- Upper cover of a side arm's root on a folding drone; one on each side, so 100 a year.
- All sizes in mm from the arm's fold axis, u outward, z up.
- Below it a fairing ends at z = 29.8. That is 63 wide at u = −43 and 50 wide at its outer end, u = 12.
- Inward, the body shell ends at u = −43.2, with its top at z = 49.5, 51 wide.
- The arm's block, 38 wide, has its top face at z = 36, with two M2.5 threads, 8 deep, at u = −3, 16 either side.
- As the arm swings, its head reaches z = 35 under the cover.
- A latch button, 6 thick, stands up to z = 51 between u = −10 and −2. Its top moves to u = 1 when pressed.
- Sun and rain; no load but hands.

Since only hands load it, a 2 mm shell is enough. It is printed in ASA, for sunlight and because 100 a year don't carry a mould. The piece is symmetrical about the arm, so the same print serves both sides.

It carries on the body's outline and slopes down and inward to its end. A gap of 0.4 mm at the split keeps the two covers from bearing on each other. The mouth for the arm is 39 mm wide and reaches up to z = 36.5, which leaves about 1.5 mm over the arm's head.

Two bosses stand on the block's top face, so the screws clamp solid plastic and not the thin roof. Their heads sit 6 mm above the block, and an M2.5 × 12 screw then has 6 mm of thread. The roof's slot, 15 × 7 mm, runs from u = −12 to 3 and clears the button through its whole stroke.

The model, in FreeCAD:

```python
"""Side cap, cut from the body's whole upper shell. The origin is the drone's middle, on the ground: the arm's fold axis lies along y at x = 150, z = 420."""

import FreeCAD as App
import Part
from FreeCAD import Vector
import math

CLEAR = {2: 2.4, 2.5: 2.9, 3: 3.4}  # ISO 273 clearance holes
PIVOT_R = 150
PIVOT_Z = 420
BLOCK_TOP = 36
BLOCK_W = 38
CHIN = (-15, -13)
CAP_SCREWS = [(-3, t) for t in (-16, 16)]
LATCH_SLOT = 6.4
TOP_Z = PIVOT_Z + BLOCK_TOP
WALL = 2
SEAM_Z = 450
SEAM_GAP = 0.4
HULL_SPLIT = 107
ROOT_IN = (100, 470, 26, 32.5, 30, 399)  # radius; top and its half width; half width at the seam; at the bottom; bottom
ROOT_OUT = (164, 465.5, 20, 24.5, 22.5, 411.5)
ROOT_END = (157, 162, 159)  # radius of the end face at the top, the seam and the bottom
ROOT_MOUTH = BLOCK_W + 1


def root_section(r, wall, seam):
    """The fairing's outline at radius r, with rounded top corners; it runs on 1 mm below the seam."""
    _, top, w_top, w_seam, _, _ = (a + (b - a) * (r - ROOT_IN[0]) / (ROOT_OUT[0] - ROOT_IN[0]) for a, b in zip(ROOT_IN, ROOT_OUT))
    z, w, w_seam = top - wall, w_top - wall, w_seam - wall
    radius = 2.5 - 0.75 * wall

    corner = Vector(r, w, z)
    down = Vector(0, w_seam - w, seam - z)
    foot = corner + down * ((z - seam + 1) / (z - seam))
    down.normalize()
    across = Vector(0, -1, 0)
    half = down.getAngle(across) / 2
    inward = (down + across).normalize()
    side_end = corner + down * (radius / math.tan(half))
    arc_mid = corner + inward * (radius / math.sin(half) - radius)
    top_end = corner + across * (radius / math.tan(half))

    def other(p):
        return Vector(p.x, -p.y, p.z)

    return Part.Wire([
        Part.LineSegment(other(foot), foot).toShape(),
        Part.LineSegment(foot, side_end).toShape(),
        Part.Arc(side_end, arc_mid, top_end).toShape(),
        Part.LineSegment(top_end, other(top_end)).toShape(),
        Part.Arc(other(top_end), other(arc_mid), other(side_end)).toShape(),
        Part.LineSegment(other(side_end), other(foot)).toShape(),
    ])


def root_body(wall, start):
    """The arm root's fairing above the seam, along +x; with wall, the room in it."""
    seam = SEAM_Z + SEAM_GAP / 2 - bool(wall)
    body = Part.makeLoft([root_section(r, wall, seam) for r in (start + wall, ROOT_OUT[0])], True, True)

    # side view of the space between the hull, the seam and the sloping end face
    slope = (ROOT_END[0] - ROOT_END[1]) / (ROOT_OUT[1] - SEAM_Z)
    x, z = HULL_SPLIT - bool(wall), ROOT_IN[1] + 10
    outline = Part.makePolygon([
        Vector(x, -50, seam),
        Vector(ROOT_END[1] - wall + slope * (seam - SEAM_Z), -50, seam),
        Vector(ROOT_END[1] - wall + slope * (z - SEAM_Z), -50, z),
        Vector(x, -50, z),
        Vector(x, -50, seam),
    ])
    return body.common(Part.Face(outline).extrude(Vector(0, 100, 0)))


def root_mouth():
    """The opening through which the arm's head swings."""
    mouth = Part.makeBox(40, ROOT_MOUTH, 100, Vector(PIVOT_R + CHIN[0] - 0.5, -ROOT_MOUTH / 2, TOP_Z + 0.5 - 100))
    return mouth.makeFillet(3, [e for e in mouth.Edges if e.BoundBox.XLength > 1])


shell = root_body(0, 96).cut(root_body(WALL, 96)).cut(root_mouth())

spots = [Vector(PIVOT_R + u, t, TOP_Z) for u, t in CAP_SCREWS]
shell = shell.multiFuse([Part.makeCylinder(3.8, 9.5, p) for p in spots]).removeSplitter()
for p in spots:
    shell = shell.cut(Part.makeCylinder(CLEAR[2.5] / 2, 20, p - Vector(0, 0, 1)))
    shell = shell.cut(Part.makeCylinder(2.5, 20, p + Vector(0, 0, 6)))

# for the latch's button
slot_w = LATCH_SLOT + 0.6
slot = Part.makeBox(15, slot_w, 20, Vector(PIVOT_R - 4.5 - 15 / 2, -slot_w / 2, TOP_Z))
slot = slot.makeFillet(1, [e for e in slot.Edges if e.BoundBox.ZLength > 1])

result = shell.cut(slot).removeSplitter()
Part.show(result)
```
